- Carries one end of a router's moving bridge; 200 a year.
- Datum: front lower corner of the inner face; sizes run back, up, out.
- Below: a saddle, from 10 ahead to 190 back. M10 screws rise 30 out, at 20, 60 and 170 back; 6 mm dowels fit 11 out, at 40 and 180.
- The bridge, 80 deep and 160 high, has its back at 221 and its underside at 289. Two M8 screws enter its back 23 out, at 335 and 403 up.
- The bridge's end plate starts 47 out and overlaps this part by 11.5 behind the bridge. Two M4 screws hold it at 227 back, 335 and 403 up.
- A lead enters from inside at 267 back, 395 up.
- A 2 mm cover closes the outside, 60 out.
- The table's edge passes 8 inside.
- Load: 2.2 kN fore and aft at 369 up, if the drive stalls with the head at this end.

The load gives 2.2 x 0.369 = 810 N m at the foot. Taken by the rear bolt alone, 170 back, that is 4.8 kN, modest for M10.

Stiffness needs depth, so the part is a 60 mm thick shell of 6061-T6, milled from billet. At 200 a year a casting would need a pattern and the same seats milled anyway.

It is hollowed from outside, leaving a 10 mm inner wall, 14 mm rims and ribs 10 wide and 20 high. The foot is 36 thick for the M10 threads, and the neck 24 where the M8 screws clamp the bridge. Holes of 14 mm in the rear rim let a key reach them.

The bridge lies in a notch whose corner is relieved by an 11 mm radius cutter. A 13 mm deep rebate takes the end plate. Thirteen M3 threads hold the cover.

The part in CadQuery (millimetres):

```python
"""Right upright."""

import math
import cadquery as cq

DOWN = (0, 0, -1)
RIGHT = (1, 0, 0)
FRONT = (0, -1, 0)
REAR = (0, 1, 0)
PITCH = {3: 0.5, 4: 0.7, 5: 0.8, 6: 1, 8: 1.25, 10: 1.5, 12: 1.75}
CORE = {3: 2.5, 4: 3.3, 5: 4.2, 6: 5, 8: 6.8, 10: 8.5, 12: 10.2}
CLEARANCE = {3: 3.4, 4: 4.5, 5: 5.5, 6: 6.6, 8: 9, 10: 11, 12: 13.5}
DOWEL_D = 6
DOWEL_DEEP = 12
LEAD_IN = 0.5
Y_RAIL_Z = 713
TABLE_Z = 817
SADDLE_FOOT = 15
UPRIGHT_X, UPRIGHT_Y, UPRIGHT_Z, UPRIGHT_T = 383, 145, Y_RAIL_Z + SADDLE_FOOT, 60
UPRIGHT_FOOT, UPRIGHT_DEEP, UPRIGHT_KNEE, KNEE_R, NAPE_R, CROWN_R = 200, 302, 150, 240, 50, 36
UPRIGHT_WALL, RIM, FOOT_RIM, NECK_RIM, RIB_T, RIB_H, POCKET_R, CUTTER_R = 10, 14, 36, 24, 10, 20, 9, 11
RIBS = [((0, 125), (260, 125)), ((40, 215), (300, 215)), ((100, 0), (108, 125)), ((108, 125), (165, 215)), ((165, 215), (165, 290))]
FOOT_BOLTS, FOOT_DOWELS = [(30, 20), (30, 60), (30, 170)], [(11, 40), (11, 180)]  # across, along
WAY_W = 32
WAY_L = 34
COVER_T = 2
COVER_SCREWS = [(7, 10), (96, 7), (178, 7), (200, 108), (240, 195), (295, 280), (295, 400), (258, 442), (239, 330), (195, 282), (126, 264), (58, 195), (17, 118)]
BRIDGE_Y = 286
BRIDGE_D = 80
BRIDGE_H = 160
THROAT = 200
BRIDGE_Z = TABLE_Z + THROAT + BRIDGE_H / 2
SEAT_U, SEAT_V, UPRIGHT_H = BRIDGE_Y + BRIDGE_D - UPRIGHT_Y, TABLE_Z + THROAT - UPRIGHT_Z, BRIDGE_Z + BRIDGE_H / 2 - UPRIGHT_Z
END_T = 15
END_REAR = 92
END_X = UPRIGHT_X + UPRIGHT_T + COVER_T - END_T
WEB_Z = 34
END_SCREWS = [(y, z) for y in (26, 86) for z in (-WEB_Z, WEB_Z)]
NECK_SCREW_X, ACCESS_D = UPRIGHT_X + 23, 14
X_CHAIN_Y = 126
X_CHAIN_Z = 26


def both(half):
    return (-half, half)


def drill(part, out, points, d, depth):
    """Holes from points on a face whose outward normal is out."""
    for p in points:
        part = part.cut(cq.Workplane(cq.Plane(origin=p, normal=out)).circle(d / 2).extrude(-depth))
    return part


def tap(part, out, points, m, depth):
    """Blind threaded holes, with the core drilled deeper."""
    part = drill(part, out, points, m, depth)
    return drill(part, out, points, CORE[m], depth + 3 * PITCH[m])


def ream(part, points, point_angle=140, d=DOWEL_D, depth=DOWEL_DEEP):
    """Blind dowel holes up from the sole, with a lead-in chamfer and the drill's point."""
    tip = d / 2 / math.tan(math.radians(point_angle / 2))
    dowel = (
        cq.Workplane("XZ")
        .polyline([(0, 0), (d / 2 + LEAD_IN, 0), (d / 2, LEAD_IN), (d / 2, depth), (0, depth + tip)])
        .close()
        .revolve(360, (0, 0), (0, 1))
    )
    for p in points:
        part = part.cut(dowel.translate(p))
    return part


def rounded(corners):
    """A section from corners (x, y) or (x, y, radius)."""
    points = [c[:2] for c in corners]
    section = cq.Sketch().polygon(points + points[:1])
    for x, y, radius in [c for c in corners if len(c) == 3]:
        section = section.vertices(cq.selectors.NearestToPointSelector((x, y, 0))).fillet(radius).reset()
    return section


def upright_side(inset, foot, neck):
    """The upright from the side, drawn in by inset at its edges, by foot at its sole and by neck behind the bridge."""
    slant, rear_knee = inset * math.sqrt(2), UPRIGHT_DEEP - UPRIGHT_FOOT + UPRIGHT_KNEE
    return [(inset, foot), (UPRIGHT_FOOT - inset, foot), (UPRIGHT_FOOT - inset, UPRIGHT_KNEE + slant - inset, KNEE_R + inset),
            (UPRIGHT_DEEP - inset, rear_knee + slant - inset, NAPE_R - inset), (UPRIGHT_DEEP - inset, UPRIGHT_H - inset, CROWN_R - inset),
            (SEAT_U + neck, UPRIGHT_H - inset), (SEAT_U + neck, SEAT_V - inset, *[CUTTER_R] * (neck > 0)),
            (SEAT_V - inset - UPRIGHT_KNEE + slant, SEAT_V - inset), (inset, UPRIGHT_KNEE - slant + inset, KNEE_R - inset)]


def round_off(section, radius):
    """What a cutter of that radius reaches of each pocket in the section."""
    pockets = cq.Sketch()
    for f in section:
        if f.Area() > 10 * radius ** 2:
            pockets = pockets.face(f.outerWire().offset2D(-radius)[0].offset2D(radius)[0])
    return pockets


REBATE = END_REAR - BRIDGE_D


def make_right_upright():
    """About the front lower corner of its inner face; pocketed from outside."""
    outside, room = cq.Workplane("YZ", origin=(UPRIGHT_T, 0, 0)), rounded(upright_side(RIM, FOOT_RIM, NECK_RIM))
    neck_z = [SEAT_V + BRIDGE_H / 2 + z for z in both(WEB_Z)]
    cells = room.copy()
    for a, b in RIBS:
        along, up = b[0] - a[0], b[1] - a[1]
        cells = (
            cells.push([((a[0] + b[0]) / 2, (a[1] + b[1]) / 2)])
            .slot(math.hypot(along, up), RIB_T, angle=math.degrees(math.atan2(up, along)), mode="s")
            .reset()
        )
    cells = cells.clean()

    upright = cq.Workplane("YZ").placeSketch(rounded(upright_side(0, 0, 0))).extrude(UPRIGHT_T)
    upright = upright.cut(outside.placeSketch(round_off(room, POCKET_R)).extrude(-(UPRIGHT_T - UPRIGHT_WALL - RIB_H)))
    upright = upright.cut(outside.placeSketch(round_off(cells, POCKET_R)).extrude(-(UPRIGHT_T - UPRIGHT_WALL)))
    relief = CUTTER_R / math.sqrt(2) - 0.2  # frees the bridge's corner
    upright = drill(upright, RIGHT, [(UPRIGHT_T, SEAT_U - relief, SEAT_V + relief)], 2 * CUTTER_R, UPRIGHT_T)
    rebate = rounded([(SEAT_U - REBATE, SEAT_V), (SEAT_U + REBATE, SEAT_V, CUTTER_R), (SEAT_U + REBATE, UPRIGHT_H), (SEAT_U - REBATE, UPRIGHT_H)])
    upright = upright.cut(outside.placeSketch(rebate).extrude(-(END_T - COVER_T)))
    upright = tap(upright, RIGHT, [(END_X - UPRIGHT_X, BRIDGE_Y + END_SCREWS[-1][0] - UPRIGHT_Y, z) for z in neck_z], 4, 12)
    upright = tap(upright, RIGHT, [(UPRIGHT_T, y, z) for y, z in COVER_SCREWS], 3, 8)
    upright = tap(upright, DOWN, [(x, y, 0) for x, y in FOOT_BOLTS], 10, 23)
    upright = ream(upright, [(x, y, 0) for x, y in FOOT_DOWELS], point_angle=118)
    upright = drill(upright, FRONT, [(NECK_SCREW_X - UPRIGHT_X, SEAT_U, z) for z in neck_z], CLEARANCE[8], NECK_RIM)
    upright = drill(upright, REAR, [(NECK_SCREW_X - UPRIGHT_X, UPRIGHT_DEEP, z) for z in neck_z], ACCESS_D, RIM)
    window = (  # for the lead from inside
        cq.Workplane("YZ")
        .center(BRIDGE_Y + X_CHAIN_Y - UPRIGHT_Y, BRIDGE_Z + X_CHAIN_Z - UPRIGHT_Z)
        .rect(WAY_L + 4, WAY_W)
        .extrude(UPRIGHT_WALL)
        .edges("|X")
        .fillet(POCKET_R)
    )
    return upright.cut(window)


result = make_right_upright()
```
